- An artificial elbow swings 90°. On each side a fixed peg on the upper arm runs in an arc slot of the forearm and ends the swing against rubber.
- Datum: the inner face of the upper arm's 6 mm plastic wall. An M4 × 12 screw comes through it from outside, in a 4.2 mm hole.
- The forearm's wall starts 1.2 mm from the datum and is 6 mm thick. It can drift 0.3 mm either way.
- Slot: 8.2 mm wide, on a 24.5 mm radius. Nothing may stand out beyond the forearm wall's far face.
- A rubber sleeve, 8 mm outside, 6 mm bore and 5 mm long, goes on the peg.
- Load: 3.4 N m at the elbow. Assume one peg takes it all, which is 140 N.
- Two per arm, 20 a year.

The peg is a small cantilever: 140 N acts in the middle of the sleeve, 3.7 mm from a plastic wall. The wall should not take that on the edge of a screw hole, so the peg has a 13 mm flange that the M4 screw draws flat against it. The flange is 0.7 mm thick. In the 1.2 mm gap that leaves 0.5 mm, and still 0.2 mm when the forearm drifts over.

The body is 6.2 mm across, so the 6 mm sleeve grips it by stretching. It ends 6.5 mm from the wall, 0.7 mm short of the slot's far face. The M4 thread runs right through.

The stretch also makes the sleeve thicker outside: √(6.2² + 8² − 6²) = 8.15 mm. In the 8.2 mm slot that would leave under 0.03 mm a side, and the M4 screw can sit 0.1 mm off centre in its 4.2 mm hole, so the rubber would drag along the slot. I therefore grind each sleeve on its peg to 7.8 mm outside, with the peg screwed to an M4 arbor in the lathe and light passes of emery cloth. That leaves 0.2 mm a side, and still 0.1 mm with the screw off centre. The rubber is then 0.8 mm thick, and the swing grows by 0.2° at each end.

I turn it from stainless bar and face the flange in a second chucking. Only 1.1 mm of metal surrounds the thread, but the bending stress at the flange is 140 × 3.0 / 19.3 mm³ = 22 MPa, which is low for steel.

The part in FreeCAD (millimetres):

```python
"""Stop pin. Its screw draws the flange against the upper arm's wall."""

import FreeCAD as App
import Part
from FreeCAD import Vector

STOP_PIN, STOP_FLANGE = (6.2, 6.5), (13, 0.7)  # the rubber sleeve is ground to 7.8 outside once it is on the pin


def turned(points):
    """Revolves a half section (radius, z) about z."""
    section = [Vector(r, 0, z) for r, z in points]
    face = Part.Face(Part.makePolygon(section + section[:1]))
    return face.revolve(Vector(0, 0, 0), Vector(0, 0, 1), 360)


def stop_pin_profile():
    (d, length), flange = STOP_PIN, STOP_FLANGE[1]
    return [(d / 2 - 0.3, length), (d / 2, length - 0.3), (d / 2, flange)]


STOP_PIN_THREAD = 4  # M4, tapped through

d, flange = STOP_FLANGE
pin = turned([(0, STOP_PIN[1]), *stop_pin_profile(), (d / 2, flange), (d / 2, 0), (0, 0)])
pin = pin.cut(Part.makeCylinder(STOP_PIN_THREAD / 2, STOP_PIN[1] + 2, Vector(0, 0, -1)))

result = pin
Part.show(result)
```
